Please design the front post between the unit doors and the cable room of a switchboard section. Heights are from the floor, depths from the frame's front.

It stands between a sill, top at 80 mm, and a head rail, underside at 2,118 mm. Its left face lies 586 mm from the section's left side; 25 mm of width is free to the right of that.

Six door locks have their axes 34 mm left of that face, at 118, 340, 900, 1,220, 1,780 and 2,040 mm. Each swings a tongue, 18 mm wide and 45 mm long, down from vertical into the post. The tongue lies 10 to 14 mm deep, or 2 mm deeper with the door pushed in.

The cable room's door locks on this post too: at 335, 1,100 and 1,865 mm a tongue 18 mm wide comes from the right, 2 to 6 mm deep, and ends 8 mm right of the left face.

Shelves are screwed to the left face with ST6.3, 25 mm deep, at multiples of 20 mm. One screw carries up to 0.55 kN. An earth bar behind the post, at 50 mm, takes an M8 bolt at 120 mm, 13 mm right of the left face. Yearly need: 400.

The locks decide this post. The unit doors' tongues enter the web itself, so no separate keepers have to be made or lined up. It is a channel of 2 mm DC01 steel, laser-cut, folded and powder-coated with the frame, with a 50 mm web and 25 mm legs pointing right.

Each slot runs from 14 mm below the lock's axis to 38 mm above it. The tongue comes down from above, and where it crosses the web its corner is at most 31 mm over the axis. The slot spans depths of 10 to 17 mm: the tongue pulls against the front edge, and with the door pushed in it still has 1 mm behind it. The cable door's tongues catch behind the front leg, which covers 17 mm of their length.

The 5 mm holes for the shelves run down the web's middle at 20 mm pitch, 5.5 mm clear of the slots. A loaded screw bears with 550 / (6.3 × 2) = 44 N/mm².

Only the rear leg has a 9 mm hole, for the earth bar's M8 bolt, which goes in from the channel's open side. Coated all over, this leg would not surely earth the frame, so both its faces are masked before coating. Behind, its whole flat stays bare from 98 to 142 mm: the earth bar is 40 mm high, and would rest on the paint round a smaller patch. Inside, a disc 20 mm across round the hole bares the seat of the bolt's 17.6 mm washer. The bare steel is greased against rust before the bar goes on.

CAD program (CadQuery, mm):

```python
"""Lock upright.

It lies along x, which is the height from the floor. y runs to the rear from the web's middle, 25 mm behind the frame's front.
The left face is z = 0, and the legs point to -z.
"""

import cadquery as cq

HEIGHT = 2200
SHEET = 2
LONG_BEND_R = 2.5  # inside radius, air-bent on a die of 16
GRID, GRID_HOLE, GRID_FIRST, GRID_LAST = 20, 5, 100, 2100
POST_WEB, POST_LEG = 50, 25
RAIL_WEB = 80
FRAME_H = HEIGHT - SHEET
LEG_HOLE = 13
COVER_ZS = (120, 740, 1360, 1980)
RAIL_HOLE = 9
UNITS_Z = 180
UNITS_TOP = 1940
BREAKER_BAY = (UNITS_TOP - UNITS_Z) // 2
BREAKER_ZS = (UNITS_Z + BREAKER_BAY, UNITS_Z)
BOTTOM_LOCKS = (118,)
TOP_LOCKS = (2040,)
BREAKER_LOCKS = (160, 720)
KEEPER_Y, KEEPER_W = 10, 7  # the slots take the tongues even with the door pushed against the frame


def bar(width, height, radius):
    """A bar along the upright, standing on the ends of the legs, with its two long top edges rounded."""
    return (
        cq.Workplane("XY", origin=(z0, 0, -POST_LEG))
        .box(z1 - z0, width, height, centered=(False, True, False))
        .edges("|X and >Z")
        .fillet(radius)
    )


z0 = RAIL_WEB
z1 = FRAME_H - RAIL_WEB
keepers = (*BOTTOM_LOCKS, *TOP_LOCKS, *(z + h for z in BREAKER_ZS for h in BREAKER_LOCKS))

grid = [z for z in range(GRID_FIRST, GRID_LAST + 1, GRID)]
part = bar(POST_WEB, POST_LEG, LONG_BEND_R + SHEET).cut(
    bar(POST_WEB - 2 * SHEET, POST_LEG - SHEET, LONG_BEND_R)
)
part = part.copyWorkplane(cq.Workplane("XY")).pushPoints([(z, 0) for z in grid]).hole(GRID_HOLE)

edge = KEEPER_Y - POST_WEB / 2
slots = (
    cq.Workplane("XY")
    .pushPoints([(z + 12, edge + KEEPER_W / 2) for z in keepers])
    .rect(52, KEEPER_W)
    .extrude(2 * SHEET, both=True)
    .edges("|Z")
    .fillet(1)
)
# Masked before coating: the rear leg's flat from 98 to 142 behind, for the earth bar, and a disc of 20 round the hole inside, for the washer
rail_hole = (
    cq.Workplane("XZ", origin=(0, POST_WEB / 2, 0))
    .center(COVER_ZS[0], -LEG_HOLE)
    .circle(RAIL_HOLE / 2)
    .extrude(2 * SHEET, both=True)
)

result = part.cut(slots).cut(rail_hole)
```
